Design the pin that keeps the punches of a press tool centred on their die holes. Four are used in each tool, 80 a year.

- Datum: the top face of the 22 mm punch plate, distances downwards. A hard plate covers this face.
- The plate has a 16 H6 hole with a counterbore 20 mm wide and 4 mm deep at the top. The pin must be fast in it.
- The pin runs in two 16 mm bronze bushes with graphite plugs. The upper one stays between 27 and 49 mm.
- The lower bush is 25 mm long. It moves from 63.5–88.5 mm to 93.5–118.5 mm each stroke, and must stay filled throughout, apart from its 0.5 mm mouth chamfer.
- Play should be well under the 0.1 mm cutting clearance.
- The hole below ends at 129 mm.
- 60 strokes a minute, oiled once a shift.

The lower bush sets the length. It travels to 118.5 mm, and with its mouth chamfer the pin must be full size down to 118 mm. A 120 mm pin with a 2 mm nose radius does exactly that and stops 9 mm short of the hole's end.

The running part is 15.97 mm, giving 0.03 mm of play. The seat is 16.02 mm, for a press fit. A 2 mm taper just below the plate joins the two diameters and leads the pin in. A 19 × 4 mm head in the counterbore is trapped by the hard plate, so the pin cannot work out either way.

It is turned from 100Cr6, hardened to 60 HRC and ground on seat and running length, since it slides at every stroke. In a sharp corner under the head, the wheel could not finish the seat, and what it left would hold the head off the floor of the counterbore. So the wheel runs out into a relief groove in the seat right under the head, 2 mm wide and 0.3 mm deep, which leaves 16 mm of the seat to grip the plate. Four grooves, 2 mm wide and about 0.5 mm deep, at 12 mm steps from the nose, hold oil between the shift's oilings.

CAD program (FreeCAD, mm):

```python
"""Guide pin. Fast in the punch plate, which it enters on a taper; runs in the upper and the lower bush.

Origin at the middle of the nose, Z upwards; the top face of the punch plate is at Z = 120.
"""

import FreeCAD as App
import Part
from FreeCAD import Vector

HOLDER_T = 22
HEAD_H = 4
RELIEF_W = 2  # groove under the head, into which the grinding wheel runs out
RELIEF_DEPTH = 0.3
PRESS_FIT = 0.02
RUNNING_FIT = 0.03
GROOVE_W = 2
GROOVE_DEPTH = 0.5
PIN_D = 16
PIN_L = 120
PIN_HEAD_D = 19
PIN_NOSE = 2
PIN_LEAD = 2
OIL_GROOVES = (12, 24, 36, 48)


def ring_grooves(d, heights):
    rings = []
    for z in heights:
        base = Vector(0, 0, z - GROOVE_W / 2)
        outer = Part.makeCylinder(d / 2 + GROOVE_DEPTH, GROOVE_W, base)
        inner = Part.makeCylinder(d / 2 - GROOVE_DEPTH, GROOVE_W, base)
        rings.append(outer.cut(inner))
    return Part.makeCompound(rings)


run_r = (PIN_D - RUNNING_FIT) / 2
press_r = (PIN_D + PRESS_FIT) / 2
lead_top = PIN_L - HOLDER_T

pin = Part.makeCylinder(run_r, lead_top - PIN_LEAD)
pin = pin.makeFillet(PIN_NOSE, [e for e in pin.Edges if abs(e.CenterOfMass.z) < 0.001])
lead = Part.makeCone(run_r, press_r, PIN_LEAD, Vector(0, 0, lead_top - PIN_LEAD))
shank = Part.makeCylinder(press_r, HOLDER_T - HEAD_H - RELIEF_W, Vector(0, 0, lead_top))
relief = Part.makeCylinder(press_r - RELIEF_DEPTH, RELIEF_W, Vector(0, 0, PIN_L - HEAD_H - RELIEF_W))
head = Part.makeCylinder(PIN_HEAD_D / 2, HEAD_H, Vector(0, 0, PIN_L - HEAD_H))
pin = pin.multiFuse([lead, shank, relief, head]).removeSplitter()
pin = pin.cut(ring_grooves(PIN_D, OIL_GROOVES))

result = pin
Part.show(result)
```
